Behind a seabed instrument an acoustic transducer looks upward from two upright rods. Needed: the piece that joins transducer, rods and a guard.

Origin: the transducer's axis, on its seating face. The instrument lies toward −y.
- Transducer: 1.24 kg, foot 104 mm across. A 26 mm stem points down through the seat. Four M5 threads, 10 deep, on a radius of 36 at 45°; the screws come from below.
- Rods: M12 at (±69, −45), with nuts and 24 mm washers above and below. A disc spring presses with 780 N.
- Guard: six 5 mm pins on a radius of 64, the first on the x axis. They are 80 mm long, end 67 above the seat, and are knurled over 10 mm at each end.
- Loads: twice the weight in heave, and knocks on the guard.
- A year in seawater at 6,000 m; low weight in water.
- Ten a year.

Acetal suits this: solid, so pressure can't crush it, light in water, and soft enough to grip a knurled pin. At 6,000 m it still shrinks by about 0.6%, or 0.17 mm over a thickness of 28 mm. The disc springs follow that at the rods. The transducer's four screws have no spring and can go slack down there, so they are set with thread locker. I mill it from plate in two set-ups.

The pins settle the depth. They reach 13 mm below the seat, so their holes are 15 deep and 4.95 wide, a press on 5 mm pins. A 28 mm plate leaves 13 mm of solid material beneath them. Under the rod washers 780 N spreads over about 310 mm², or 2.5 MPa, which keeps creep low.

The stem passes a 26.2 mm hole, the rods 13.5 mm holes, and the four screws 5.5 mm holes.

The outline is widest, 168 mm, at the rods, where it keeps 8 mm of wall outside each hole. Away from them it tapers to 64 mm, and still leaves 10 mm beside the rear pins.

The part in FreeCAD (millimetres):

```python
"""Transducer base."""

import math
import FreeCAD as App
import Part
from FreeCAD import Vector

CLEAR = {2.5: 2.9, 3: 3.4, 4: 4.5, 5: 5.5, 6: 6.6, 8: 9, 12: 13.5, 16: 17.5}
STAND_Y = 385
DUCER_Y = 430
DUCER_Z = 516
DUCER_STEM = 26
DUCER_BOLT_R = 36
DUCER_BASE_T = 28
DUCER_POST_X = 69
DUCER_ROD = 12
DUCER_BASE = [(84, -62), (84, -20), (70, 35), (32, 74)]  # half of its outline
GUARD_TOP = 583
GUARD_PIN_R = 64
GUARD_PINS = 6
GUARD_PIN_L = 80
GUARD_HOLE = 4.95


def polar(radius, angle):
    return radius * math.cos(math.radians(angle)), radius * math.sin(math.radians(angle))


def circle_of(radius, count, first=0):
    return [polar(radius, first + 360 * k / count) for k in range(count)]


def drilled(d, depth, places):
    """Holes down from the places."""
    return [Part.makeCylinder(d / 2, depth, Vector(x, y, -depth)) for x, y in places]


DUCER_BOLTS, GUARD_HOLES = circle_of(DUCER_BOLT_R, 4, 45), circle_of(GUARD_PIN_R, GUARD_PINS)
DUCER_POSTS = [(x, STAND_Y - DUCER_Y) for x in (-DUCER_POST_X, DUCER_POST_X)]
GUARD_PIN_DEPTH = GUARD_PIN_L - (GUARD_TOP - DUCER_Z) + 2


def make_transducer_base():
    outline = DUCER_BASE + [(-x, y) for x, y in reversed(DUCER_BASE)]
    points = [Vector(x, y, -DUCER_BASE_T) for x, y in outline]
    base = Part.Face(Part.makePolygon(points + points[:1])).extrude(Vector(0, 0, DUCER_BASE_T))
    corners = [e for e in base.Edges if abs(e.CenterOfMass.z + DUCER_BASE_T / 2) < 1e-6]
    base = base.makeFillet(2, corners)
    holes = drilled(DUCER_STEM + 0.2, DUCER_BASE_T, [(0, 0)])
    holes += drilled(CLEAR[DUCER_ROD], DUCER_BASE_T, DUCER_POSTS)
    holes += drilled(CLEAR[5], DUCER_BASE_T, DUCER_BOLTS)
    holes += drilled(GUARD_HOLE, GUARD_PIN_DEPTH, GUARD_HOLES)
    return base.cut(holes)


result = make_transducer_base()
Part.show(result)
```
